- A robot arm's last piece: tools bolt to it, and it houses their circuit board.
- Datum: axis, z = 0 at the tool face, minus toward the arm.
- Tools, ISO 9409-1-50-4-M6: four M6 on Ø50 at 45°, recess Ø31.5 H7, hole Ø6 H7 at (0, 25). Some tools use two more M6 at (±31.5, 0).
- Load: 5 kg at the face, or 3 kg 160 ahead; 28 N m peak about the axis.
- Joint output: disc Ø69.9, front at z −20, six radial M3 threads at z −26 every 60° from 0°, Ø3 pin at radius 31, −30°.
- A fixed Ø78 ring begins at z −31.5.
- Board: Ø37 with two ears, M2.5 screws at (±22, 0), a loop of wires behind it.
- Socket: M8 × 1 with an Ø11 lock nut, facing +y at z −13.5.
- 1,500 a year.

The recess and the seat on the joint must share an axis, so I turn it from 6061 bar, then mill the rest and anodise it. It is 31 mm long and Ø78, level with the ring behind it and 0.5 mm clear of it.

A Ø70 bore, 11 mm deep, goes over the joint's disc. Six M3 screws carry 28 / (6 × 0.035) = 133 N each. In front of it a Ø53 pocket holds board and wires. Its floor is 7.5 mm thick, too thin for M6 threads 10 mm deep, so four Ø10 bosses stay on the pocket's wall round them. Under the recess 1.5 mm remain.

The front is a Ø63 boss, 6 mm high, notched where the two outer M6 screws pass. On the side a raised pad has a flat at 43.5 mm, where the lock nut seats. The face also has a shallow blind window, 17 × 6.5 mm.

The part in CadQuery (millimetres):

```python
"""Tool flange."""

import math
import cadquery as cq

PITCH = {2.5: 0.45, 6: 1}
CLEAR = 3.4
SUNK_HEAD = 6.72  # ISO 10642: head
SUNK = 0.2  # countersunk heads lie this far under the face
SLIP = 0.03

FLANGE_SCREW_Z = -26
FACE_KEY = 3
TOOL_KEY_PCD, TOOL_KEY_ANGLE, TOOL_KEY_DEPTH = 62, 330, 4
TOOL_BORE, TOOL_BORE_DEPTH = 70, 11
TOOL_LENGTH = 31
TOOL_D, TOOL_BOSS, TOOL_STEP, TOOL_RECESS, TOOL_PCD, TOOL_DOWEL = 78, 63, 6, 31.5, 50, 6
SIDE_BOSS_R, SIDE_BOSS_W, SIDE_BLEND, SIDE_FLAT, TOOL_SOCKET_Z = 44.75, 28, 4.5, 43.5, -13.5
TOOL_POCKET, TOOL_FLOOR, TOOL_LEDGE = 53, -7.5, TOOL_BORE_DEPTH - TOOL_LENGTH
TOOL_WINDOW, TOOL_WINDOW_Y, TOOL_WINDOW_DEPTH, TOOL_NOTCH = (17, 6.5, 2), -23, 2, 9
TOOL_POST_X = 22
TOOL_THREAD, POST_THREAD, TOOL_SOCKET_THREAD, SIDE_FLAT_END, TOOL_EDGE = 10, 3.6, 7, -22, 0.5


def drilled(part, places, d, depth):
    return part.cut(places.circle(d / 2).extrude(-depth))


def tapped(part, places, d, depth):
    """Blind threads; the drill goes two pitches further."""
    part = drilled(part, places, d, depth)
    return drilled(part, places, d - PITCH[d], depth + 2 * PITCH[d])


def countersunk(part, count, d, z, depth):
    """Countersunk holes round a cylinder that look outward."""
    mouth = SUNK_HEAD / 2 + SUNK
    r, top = d / 2, d / 2 + 0.5
    screw = (
        cq.Workplane("XZ", origin=(0, 0, z))
        .polyline([
            (r - depth, 0),
            (r - depth, CLEAR / 2),
            (r - mouth + CLEAR / 2, CLEAR / 2),
            (top, mouth + 0.5),
            (top, 0),
        ])
        .close()
        .revolve(360, (0, 0), (1, 0))
    )
    for k in range(count):
        part = part.cut(screw.rotate((0, 0, 0), (0, 0, 1), 360 * k / count))
    return part


def tool_outline():
    """The side boss's corner runs straight into its blend."""
    near, far = SIDE_BOSS_R - SIDE_BLEND, TOOL_D / 2 + SIDE_BLEND
    to_corner = math.asin((SIDE_BOSS_W / 2 - SIDE_BLEND) / near)
    to_blend = to_corner + math.acos((near ** 2 + far ** 2 - 4 * SIDE_BLEND ** 2) / (2 * near * far))

    def at(r, angle):
        return r * math.sin(angle), r * math.cos(angle)

    corner, root = at(SIDE_BOSS_R, to_corner), at(TOOL_D / 2, to_blend)
    between = tuple((a + b) / 2 for a, b in zip(at(near, to_corner), at(far, to_blend)))
    return (
        cq.Workplane("XY", origin=(0, 0, -TOOL_LENGTH))
        .moveTo(-corner[0], corner[1])
        .threePointArc((0, SIDE_BOSS_R), corner)
        .tangentArcPoint(between, relative=False)
        .tangentArcPoint(root, relative=False)
        .threePointArc((0, -TOOL_D / 2), (-root[0], root[1]))
        .tangentArcPoint((-between[0], between[1]), relative=False)
        .tangentArcPoint((-corner[0], corner[1]), relative=False)
        .close()
    )


def tool_pocket():
    depth = TOOL_FLOOR - TOOL_LEDGE
    plane = cq.Workplane("XY", origin=(0, 0, TOOL_LEDGE))
    posts = plane.polarArray(TOOL_PCD / 2, 45, 360, 4).circle(5).extrude(depth)
    return (
        cq.Workplane("XY", origin=(0, 0, TOOL_LEDGE))
        .circle(TOOL_POCKET / 2)
        .extrude(depth)
        .cut(posts)
        .edges("|Z")
        .filter(lambda e: abs(e.Center().y) > 1 and math.hypot(e.Center().x, e.Center().y) > TOOL_POCKET / 2 - 0.01)
        .fillet(3.5)
    )


def tool_window():
    width, height, radius = TOOL_WINDOW
    return (
        cq.Workplane("XY")
        .center(0, TOOL_WINDOW_Y)
        .rect(width, height)
        .extrude(-TOOL_WINDOW_DEPTH)
        .edges("|Z")
        .fillet(radius)
    )


def make_tool_flange():
    flange = tool_outline().extrude(TOOL_LENGTH - TOOL_STEP).faces("|Z").edges().chamfer(TOOL_EDGE)

    # the flat that the socket stands on
    flange = flange.cut(
        cq.Workplane("XY", origin=(0, SIDE_FLAT, SIDE_FLAT_END))
        .box(SIDE_BOSS_W, SIDE_BLEND, TOOL_LENGTH, centered=(True, False, False))
    )

    boss = (
        cq.Workplane("XY", origin=(0, 0, -TOOL_STEP))
        .circle(TOOL_BOSS / 2)
        .circle(TOOL_RECESS / 2)
        .extrude(TOOL_STEP)
        .faces(">Z")
        .edges()
        .chamfer(1)
    )
    bore = (
        cq.Workplane("XZ")
        .polyline([
            (0, TOOL_LEDGE),
            (TOOL_BORE / 2, TOOL_LEDGE),
            (TOOL_BORE / 2, 0.4 - TOOL_LENGTH),
            (TOOL_BORE / 2 + 0.4, -TOOL_LENGTH),
            (0, -TOOL_LENGTH),
        ])
        .close()
        .revolve(360, (0, 0), (0, 1))
    )
    flange = flange.union(boss).cut(bore).cut(tool_pocket())

    top = cq.Workplane("XY")
    step = cq.Workplane("XY", origin=(0, 0, -TOOL_STEP))
    flange = tapped(flange, top.polarArray(TOOL_PCD / 2, 45, 360, 4), 6, TOOL_THREAD)
    flange = drilled(flange, top.polarArray(TOOL_BOSS / 2, 0, 360, 2), TOOL_NOTCH, TOOL_STEP)
    flange = tapped(flange, step.polarArray(TOOL_BOSS / 2, 0, 360, 2), 6, TOOL_THREAD)
    flange = drilled(flange, top.pushPoints([(0, TOOL_PCD / 2)]), TOOL_DOWEL, TOOL_STEP)
    flange = flange.cut(tool_window())

    posts = cq.Workplane("YX", origin=(0, 0, TOOL_FLOOR)).pushPoints([(0, TOOL_POST_X), (0, -TOOL_POST_X)])
    flange = tapped(flange, posts, 2.5, POST_THREAD)

    socket = cq.Workplane("ZX", origin=(0, SIDE_FLAT, TOOL_SOCKET_Z))
    flange = drilled(flange, socket, 8, TOOL_SOCKET_THREAD)
    flange = drilled(flange, socket, 7, 20)

    flange = countersunk(flange, 6, TOOL_D, FLANGE_SCREW_Z, 5)

    angle = math.radians(TOOL_KEY_ANGLE)
    key = (
        cq.Workplane("XY", origin=(0, 0, TOOL_LEDGE))
        .pushPoints([(TOOL_KEY_PCD / 2 * math.cos(angle), TOOL_KEY_PCD / 2 * math.sin(angle))])
        .circle((FACE_KEY + SLIP) / 2)
        .extrude(TOOL_KEY_DEPTH)
    )
    return flange.cut(key)


result = make_tool_flange()
```
